Background: a vacuum frame for steel sheet has a central beam with arms across it, each with a suction cup near either end. Design the arm. Distances run from its middle.

- Central beam: 140 mm wide, flat underneath; the arm is welded below it.
- Cups: at 290 mm either side, up to 400 N each, pulling down. Each hangs from an upright tube, 28 mm outside, that is welded into the arm's underside and stands 24 mm up into it. A hollow stem slides in this tube and draws the cup's air from its top end, which rises to 37 mm above the arm's underside when the cup lands.
- The arm feeds vacuum to both cups and stores at least 1.4 litres of it, at up to 90 kPa below atmosphere.
- Vacuum arrives through a welded boss, 18 mm across, on top at 175 mm.
- Welded plates close the ends.
- Indoors, with oil and cutting dust. 600 a year.

A closed square tube carries the cups and stores the vacuum, so no hose has to run to each cup. I use 50 x 50 x 3 mm in S235.

The cup stems set the height: they rise to 37 mm above the arm's underside, and air must still pass over them. The top wall begins at 47 mm, which leaves 10 mm. Strength follows easily. 400 N at 220 mm from the beam's edge is 88 N m, or about 11 MPa.

The length comes from the store. An arm that ended at the cup tubes, about 610 mm long, would hold 1.2 litres. At 830 mm it holds 1.6.

It is sawn, then drilled in a jig through one wall at a time: two 28.2 mm holes below for the cup tubes and one 18.2 mm hole on top for the boss. The 0.2 mm of play lets the pieces drop in for welding, and the far wall stays whole and tight.

CAD program (build123d, mm):

```python
"""Cross arm."""

from build123d import *

WELD_GAP = 0.2  # play, on the diameter, of a piece that is welded into a hole
ARM_W = 50
ARM_R = 6
ARM_L = 830
ROW_Y = 290
ARM_WALL = 3
ARM_PORT_Y = 175
BOSS_D = 18
GUIDE_D = 28
DOWN = (Align.CENTER, Align.CENTER, Align.MAX)
Z = Vector(0, 0, 1)


def facing(origin, z_dir, x_dir=None):
    return Location(Plane(origin=origin, x_dir=x_dir, z_dir=z_dir))


def box_section(plane, w, h, wall, r):
    with BuildSketch(plane) as section:
        RectangleRounded(w, h, r)
        RectangleRounded(w - 2 * wall, h - 2 * wall, r - wall, mode=Mode.SUBTRACT)
    return section.sketch


def pocket(d, depth):
    Cylinder(d / 2, depth, align=DOWN, mode=Mode.SUBTRACT)


with BuildPart() as arm:
    extrude(box_section(Plane.XZ, ARM_W, ARM_W, ARM_WALL, ARM_R), amount=ARM_L / 2, both=True)
    with Locations(*[facing((0, side * ROW_Y, -ARM_W / 2), -Z) for side in (-1, 1)]):
        pocket(GUIDE_D + WELD_GAP, ARM_WALL)
    with Locations((0, ARM_PORT_Y, ARM_W / 2)):
        pocket(BOSS_D + WELD_GAP, ARM_WALL)

result = arm.part
```
